Task: a bracket that stands a signal tower on the end wall of a rail cart.

Heights are from the tower's foot, sideways distances from its axis. The axis is 55 mm out from the wall. The tower is 70 mm in diameter, 259 mm tall and weighs 0.42 kg. Two M5 screws enter its foot from below at ±24 mm, in a line parallel to the wall. Its 7 mm cable leaves through the middle of the foot.

The wall has two M6 threads at ±24 mm, 27 mm below the foot. A 30 mm cable hole in the wall is centred 59 mm below the foot, and its rubber edging, which reaches 1.5 mm past the hole all round, must stay clear.

Allow for a sleeve or strap catching the tower's top with 100 N. Indoor use, 24 a year.

The tower itself weighs little. The snag load matters: 100 N × 259 mm = 26 N m into the shelf.

I use a bent angle of 6 mm S235, 80 mm wide. Across the line of holes under the tower, 55 mm of width is left, and the stress is about 80 MPa.

The shelf reaches 95 mm from the wall, so it extends 5 mm beyond the tower. The wall leg turns down and is 40 mm long. It ends 4 mm above the edge of the wall's cable hole, and so 2.5 mm clear of the rubber edging.

In the shelf are a 14 mm hole for the cable and two of 5.5 mm for the tower's screws. The leg has two 6.6 mm holes. The inside bend radius equals the sheet's thickness.

One laser-cut blank and one bend make the part, with no weld. It is tumbled to dull the edges and then painted.

The model, in FreeCAD:

```python
"""Lamp bracket."""

import math

import FreeCAD as App
import Part
from FreeCAD import Vector

CLEAR = {4: 4.5, 5: 5.5, 6: 6.6, 8: 9, 10: 11, 12: 13.5, 14: 15.5, 16: 17.5, 20: 22, 30: 33}  # ISO 273 clearance holes
TOWER_OUT = 55
SHELF_W, SHELF_T, SHELF_SCREW = 80, 6, 24  # width, sheet thickness, and how far the screws stand from the middle
TOWER_LEG, TOWER_BOLT_DOWN, TOWER_HOLE = 40, 27, 14


def both(*values):
    return [sign * v for v in values for sign in (1, -1)]


def blind(part, d, depth, places):
    """Blind holes in the open part; each runs down the z axis of its place."""
    hole = Part.makeCylinder(d / 2, depth, Vector(0, 0, -depth))
    return part.cut([hole.transformed(place.toMatrix()) for place in places])


def folded(leg, length, t, radius, y):
    """Section of bent sheet; radius: the inside radius of the bend."""
    c = t + radius  # centre of the bend, from both outer faces

    def bend(r):
        m = c - r * math.sqrt(0.5)
        return Part.Arc(Vector(c - r, y, c), Vector(m, y, m), Vector(c, y, c - r)).toShape()

    def line(x1, z1, x2, z2):
        return Part.LineSegment(Vector(x1, y, z1), Vector(x2, y, z2)).toShape()

    return Part.Face(Part.Wire([
        line(0, leg, 0, c),
        bend(c),
        line(c, 0, length, 0),
        line(length, 0, length, t),
        line(length, t, c, t),
        bend(radius),
        line(t, c, t, leg),
        line(t, leg, 0, leg),
    ]))


def make_shelf(leg, bolt, out, middle_d, screw_d):
    """An angle bracket, drawn upside down: the tower stands on the face at z = 0, and z points down. Origin: the heel, at the wall; the shelf lies along x, the wall leg along z."""
    section = folded(leg, out + SHELF_W / 2, SHELF_T, SHELF_T, -SHELF_W / 2)
    shelf = section.extrude(Vector(0, SHELF_W, 0))
    to_wall = App.Rotation(Vector(0, 1, 0), 90)
    shelf = blind(shelf, CLEAR[6], SHELF_T, [App.Placement(Vector(SHELF_T, y, bolt), to_wall) for y in both(SHELF_SCREW)])
    shelf = blind(shelf, middle_d, SHELF_T, [App.Placement(Vector(out, 0, SHELF_T), App.Rotation())])
    return blind(shelf, screw_d, SHELF_T, [App.Placement(Vector(out, y, SHELF_T), App.Rotation()) for y in both(SHELF_SCREW)])


result = make_shelf(TOWER_LEG, TOWER_BOLT_DOWN, TOWER_OUT, TOWER_HOLE, CLEAR[5])
Part.show(result)
```
